- Joins a 21 kg overhung rotor to its dryer's hollow shaft.
- Datum: the axis and the gauge plane of the shaft's socket, a 7:24 taper No. 40 (44.45 mm at that plane), used over 65.4 mm.
- At the socket's small end a 6 mm key, its nose rounded to 3 mm radius, on the rotor's upper side, needs a space 8 mm long and down to radius 9.5.
- In front, a stainless back plate 19 mm thick with a 60 mm bore, bevelled on both faces; its rear face is 4 mm ahead of the datum.
- A draw stem enters from the small end: 12.66 mm pilot, 25 long, then an M10 thread from 28 to 43 mm deep. It pulls with 10 kN.
- Bending at the plate: about 750 N·m in a misloaded run, before whirl.
- The front is wet with deionised water and acid traces.
- 100 needed yearly.

Most of this shape belongs to its neighbours; what I decide is how the load gets from one to the other. The part is 316L, so it welds to a wet stainless plate. Its flange is 59.96 mm across and as thick as the plate, so it can be welded flush on both faces.

Between flange and cone is a 4 mm cylindrical land with a 3 mm fillet at its root, where the bending is worst: 750 N·m on a 44.45 mm section gives 87 MPa. The stem's socket stops 49 mm deep, so this neck stays solid. That depth also leaves 6 mm beyond the end of the stem's thread.

The keyway leaves a 3.1 mm wall to the 12.7 mm pilot bore. That is enough because the key only sets the angle, and the cone drives by friction. I turn the part from bar, and grind cone and pilot bore in one holding after the cage is welded, since welding pulls it out of true.

CAD program (OpenSCAD, mm):

```openscad
// Hub. z = 0 is the back plate's rear face, 4 mm ahead of the gauge plane, which lies at z = HUB_LAND.
// +Z points to the cone's small end, and +Y to the rotor's upper side.

$fn = 96;

PLATE_T = 12;
CROWN = 3.5;
EDGE = 0.5;
CROWN_T = PLATE_T + 2 * CROWN;
HUB_D = 44.45;
CONE_L = 65.4;
TAPER = 7 / 24;
HUB_LAND = 4;
HUB_FILLET = 3;
HUB_EDGE = 1.5;
HUB_L = HUB_LAND + CONE_L;
HUB_TIP_D = HUB_D - TAPER * CONE_L;
// the socket's key lets the rotor in one way only, so that it parks upright
KEY_W = 6;
KEY_L = 8;
KEY_ROOT_R = 9.5;
HUB_HOLE = 60;
FIT = 0.04;
PILOT_L = 25;
STUD_D = 10;
SOCKET_L = 49;
STEM_D = 12.7;

eps = 0.01;
flange = (HUB_HOLE - FIT) / 2;
cone_angle = atan(TAPER / 2);

module profile() {
    polygon(concat(
        [
            [0, -CROWN_T],
            [flange - EDGE, -CROWN_T],
            [flange, -CROWN_T + EDGE],
            [flange, 0]
        ],
        // fillet between the flange and the land
        [for (a = [270:-3.75:180])
            [HUB_D / 2 + HUB_FILLET * (1 + cos(a)), HUB_FILLET * (1 + sin(a))]],
        [
            [HUB_D / 2, HUB_LAND],
            // chamfer at the tip, measured along the cone
            [HUB_TIP_D / 2 + HUB_EDGE * sin(cone_angle), HUB_L - HUB_EDGE * cos(cone_angle)],
            [HUB_TIP_D / 2 - HUB_EDGE, HUB_L],
            [0, HUB_L]
        ]
    ));
}

module hole(d, depth) {
    translate([0, 0, HUB_L - depth])
        cylinder(d = d, h = depth + eps);
}

module key() {
    translate([0, 0, HUB_L - KEY_L])
        linear_extrude(KEY_L + eps)
            hull()
                for (y = [HUB_D / 2, KEY_ROOT_R + KEY_W / 2])
                    translate([0, y])
                        circle(d = KEY_W);
}

difference() {
    rotate_extrude() profile();
    hole(STEM_D, PILOT_L);
    hole(STUD_D, SOCKET_L);
    key();
}
```
